Design the upper half of an outdoor actuator's gearbox housing, 6,000 a year, which carries the motor, the tube and, through a 35 mm thrust washer, 11,350 N upward. From the joint face (z = 0) and the screw axis (x = y = 0), the washer bears at z 4.9 and a 23 mm bush guides the shaft above it; the tube, 48 mm square inside, stands on four 9 mm spacers at x ±22, y ±30, z 17, over M5 bolts. The motor sits at x -74, z 13.5 on a 30 mm spigot, with four M5 screws ±10 and ±21 mm from its axis and a 55 x 1.5 mm O-ring; an 8 mm gear axle is held at x -44, two 4 mm dowels rise at x -55, y ±29.3, and one M5 screw at x -102.

Thrust arrives near the middle and leaves at four spacers 37 mm from the screw axis, so the 5 mm roof needs help in bending. A ring rib of 52 mm outside diameter and spokes 4.5 mm wide lead the load outward. The washer's seat carries 11,350 / 519 mm² = 22 MPa.

Zinc is die-cast because it yields later than die-cast aluminium, at the price of weight, and 6,000 a year pays for the die. The outside has 1.2° of draft.

Bush, axle and motor spigot all sit in this one piece. Their bores are machined after casting, which fixes the gear centres at 44 and 30 mm.

A round spigot, 47.6 mm across and 5 mm high, centres the square tube on its four sides with 0.2 mm to spare at each. The motor's O-ring groove runs outside the four screws, so one ring seals the spigot and every screw hole. The dowel holes are 4.05 mm, so the cover slides onto the dowels.

The model, in CadQuery:

```python
"""Gear cover."""

from math import atan2, degrees, radians, tan
import cadquery as cq

MOTOR_X = -74
BOLTS = [(x, y) for x in (-22, 22) for y in (-30, 30)]
CLEAR = {4: 4.5, 5: 5.5}  # ISO 273 holes
PITCH = {3: 0.5, 4: 0.7, 5: 0.8, 6: 1, 10: 1.5}
GASKET_GAP = 0.45
DRAFT, SHORT_DRAFT, ROOT = 1.2, 3, 0.8
BOX_X, BOX_Y, BOX_CROWN, CROWN_Y, BOX_R, WALL = 28, 37, 38, 27, 34.4, 3.2
CASE_H = 41 - GASKET_GAP
FLOOR = 5
CASE_BOSS = 4
RIB_W = 4.5
RIB_RING_D = 52
COVER_RIB = 3.5
BAND, DECK, MOTOR_PAD, TUBE_PAD, PAD_CROWN = 4, 9, 13.5, 17, 34.7
END_SCREW = (-102, 0)
END_TAP = 9
DOWELS = [(-55, -29.3), (-55, 29.3)]
DOWEL_SLIP = 4.05
DOWEL_DEPTH = 5.2
MOTOR_SCREWS = [(x, y) for x in (-10, 10) for y in (-21, 21)]
SPIGOT_D = 30
PAD_RING_D, PAD_GROOVE_W, PAD_GROOVE = 56.5, 2, 1.15  # the 55 x 1.5 O-ring runs outside the motor screws
SPOT = 0.5
M2, Z3, Z4 = 1, 29, 59
CLUSTER_X = -M2 * (Z3 + Z4) / 2
AXLE_D = 8
AXLE_TOP_DEPTH = 5.5
BUSH_D = 23
RACE, THICK_RACE, CAGE = 1, 2.75, 2
SHIM, END_PLAY = 0.5, 0.15  # the shim is chosen from 0.1 to 1 before the case is closed
HUB_L = 25
EYE_L = 28.5
EYE_NUT_H = 5.5
CASE_Z = EYE_L + EYE_NUT_H + CASE_BOSS
REAR_SEAT = CASE_Z + FLOOR - SPOT
REAR_L = REAR_SEAT + 6
TUBE_ROOM = 48  # square: it guides the nut and keeps it from turning
PILOT_D, CUP_D, CUP_H = TUBE_ROOM - 0.4, 44, 5  # spigots on gear cover and cap centre the tube, whose room is extruded to +-0.3
COVER_Z = CASE_Z + CASE_H + GASKET_GAP
HUB_Z = REAR_L + SHIM + 2 * RACE + CAGE
UPPER_CAGE_Z = HUB_Z + HUB_L + THICK_RACE
THRUST_SEAT = UPPER_CAGE_Z + CAGE + RACE + END_PLAY - COVER_Z


def outline_of(plate):
    return cq.Sketch().face(plate.faces("<Z").wires().val())


def pad_plate(crown, corner=4):
    """The gearbox under the tube: straight sides, crowned ends."""
    x, y = BOX_X, CROWN_Y
    return (
        cq.Workplane()
        .moveTo(x, -y)
        .threePointArc((crown, 0), (x, y))
        .lineTo(x, BOX_Y)
        .lineTo(-x, BOX_Y)
        .lineTo(-x, y)
        .threePointArc((-PAD_CROWN, 0), (-x, -y))
        .lineTo(-x, -BOX_Y)
        .lineTo(x, -BOX_Y)
        .close()
        .extrude(1)
        .edges("|Z")
        .edges(">Y or <Y")
        .fillet(corner)
        .edges("|Z")
        .edges(cq.selectors.BoxSelector((-x - 1, -y - 1, -1), (x + 1, y + 1, 2)))
        .fillet(5)
    )


def motor_plate(r):
    return cq.Workplane(origin=(MOTOR_X / 2, 0, 0)).slot2D(-MOTOR_X + 2 * r, 2 * r).extrude(1)


def box_outline(corner=4):
    plate = (
        pad_plate(BOX_CROWN, corner)
        .union(motor_plate(BOX_R))
        .edges("|Z")
        .edges(cq.selectors.BoxSelector((-BOX_X - 2, -BOX_Y, -1), (-BOX_X + 3, BOX_Y, 2)))
        .fillet(1)
    )
    return outline_of(plate)


def box_room(end_boss=(12, 12)):
    """Inside the gearbox walls at the joint."""
    plate = (
        cq.Workplane()
        .circle(BOX_Y - WALL)
        .extrude(1)
        .union(motor_plate(BOX_R - WALL))
        .cut(cq.Workplane().pushPoints(BOLTS).circle(5.8).extrude(1))
        .cut(cq.Workplane().pushPoints(DOWELS).circle(3.6).extrude(1))
        .cut(cq.Workplane(origin=(*END_SCREW, 0)).rect(*end_boss).extrude(1).edges("|Z").fillet(3.5))
    )
    outline = plate.faces("<Z").wires().val()
    for step in (-2.5, 4.5, -2):
        outline = outline.offset2D(step)[0]
    return cq.Sketch().face(outline)


def drafted(outline, start, end, angle=SHORT_DRAFT, edge=0):
    """A prism that narrows from height start to height end, where its edge is rounded; a number is a diameter."""
    height = abs(end - start)
    way = cq.Vector(0, 0, 1 if end > start else -1)
    if isinstance(outline, cq.Sketch):
        plane = cq.Plane((0, 0, start), (1, 0, 0), way)
        prism = cq.Workplane(plane).placeSketch(outline).extrude(height, taper=angle)
    else:
        r = outline / 2
        cone = cq.Solid.makeCone(r, r - height * tan(radians(angle)), height, cq.Vector(0, 0, start), way)
        prism = cq.Workplane(obj=cone)
    if edge:
        prism = prism.faces(">Z").edges().fillet(edge)
    return prism


def rounded(width, height, radius):
    return cq.Sketch().rect(width, height).vertices().fillet(radius).reset()


def core_hole(d, depth, pitch=0):
    """Diameter, full depth and tip depth of the drill under a blind tapped or reamed hole."""
    core, end = (d - pitch, depth + 1.6 * pitch) if pitch else (round(d - 0.2, 1), depth + 0.6)
    return core, end, end + core / 2 * tan(radians(20))


def blind(d, depth, pitch=0):
    """A tapped or reamed hole, upward from z = 0."""
    core, end, tip = core_hole(d, depth, pitch)
    points = [(0, tip), (core, end), (core, depth), (d, depth), (d, 0), (0, 0)]
    return (
        cq.Workplane("XZ")
        .polyline([(x / 2, z) for x, z in points])
        .close()
        .revolve(360, (0, 0, 0), (0, 1, 0))
    )


def roots(part, z):
    """The edges at which bosses stand on the faces at that height."""
    floors = [face for face in part.faces("|Z").vals() if abs(face.Center().z - z) < 0.01]
    return [edge for face in floors for wire in face.innerWires() for edge in wire.Edges()]


def cover_casting():
    ceiling = TUBE_PAD - FLOOR
    space = (
        cq.Workplane()
        .circle(-2 * MOTOR_X)
        .extrude(DECK - 4)
        .union(drafted(60, DECK - 4, ceiling))
        .union(drafted(rounded(60, 2 * BOX_Y, 4), DECK - 4, ceiling).translate((8, 0, 0)))
        .union(drafted(60, DECK - 4, MOTOR_PAD - FLOOR, edge=ROOT).translate((MOTOR_X, 0, 0)))
    )
    room = drafted(box_room(), 0, ceiling, edge=ROOT).intersect(space)
    cover = (
        drafted(box_outline(), BAND, 0, DRAFT)
        .union(drafted(box_outline(), BAND, DECK, DRAFT))
        .union(drafted(outline_of(pad_plate(BOX_CROWN)), BAND, TUBE_PAD, DRAFT))
        .union(drafted(2 * BOX_R, BAND, MOTOR_PAD, DRAFT).translate((MOTOR_X, 0, 0)))
        .cut(room)
        .union(drafted(RIB_RING_D, ceiling, COVER_RIB))
        .cut(drafted(RIB_RING_D - 2 * RIB_W, COVER_RIB, ceiling, edge=ROOT))
        .union(drafted(35, ceiling, THRUST_SEAT, 2))
    )
    cover = cover.newObject(roots(cover, ceiling)).fillet(ROOT)
    rib = drafted(rounded(19, RIB_W, 1), ceiling, THRUST_SEAT + 0.3).translate((25, 0, 0))
    for x, y in BOLTS:
        cover = cover.union(rib.rotate((0, 0, 0), (0, 0, 1), degrees(atan2(y, x))))
    return cover.union(drafted(15, DECK - 0.5, 0).translate((CLUSTER_X, 0, 0)))


def ring(bore, d, z, height):
    return cq.Workplane(origin=(0, 0, z)).circle(d / 2).circle(bore / 2).extrude(height)


groove = ring(PAD_RING_D - PAD_GROOVE_W, PAD_RING_D + PAD_GROOVE_W, MOTOR_PAD - PAD_GROOVE, PAD_GROOVE)

cover = (
    cover_casting()
    .union(ring(CUP_D, PILOT_D, TUBE_PAD, CUP_H))
    .copyWorkplane(cq.Workplane(origin=(0, 0, TUBE_PAD + CUP_H)))
    .pushPoints([(0, 0)])
    .hole(BUSH_D)
    .pushPoints(BOLTS)
    .hole(CLEAR[5])
    .pushPoints([(MOTOR_X, 0)])
    .hole(SPIGOT_D)
    .pushPoints([(MOTOR_X + x, y) for x, y in MOTOR_SCREWS])
    .hole(CLEAR[5])
    .cut(groove.translate((MOTOR_X, 0, 0)))
    .cut(blind(AXLE_D, AXLE_TOP_DEPTH).translate((CLUSTER_X, 0, 0)))
)
for x, y in DOWELS:
    cover = cover.cut(blind(DOWEL_SLIP, DOWEL_DEPTH).translate((x, y, 0)))
cover = cover.cut(blind(5, END_TAP, PITCH[5]).translate((*END_SCREW, 0)))

result = cover
```
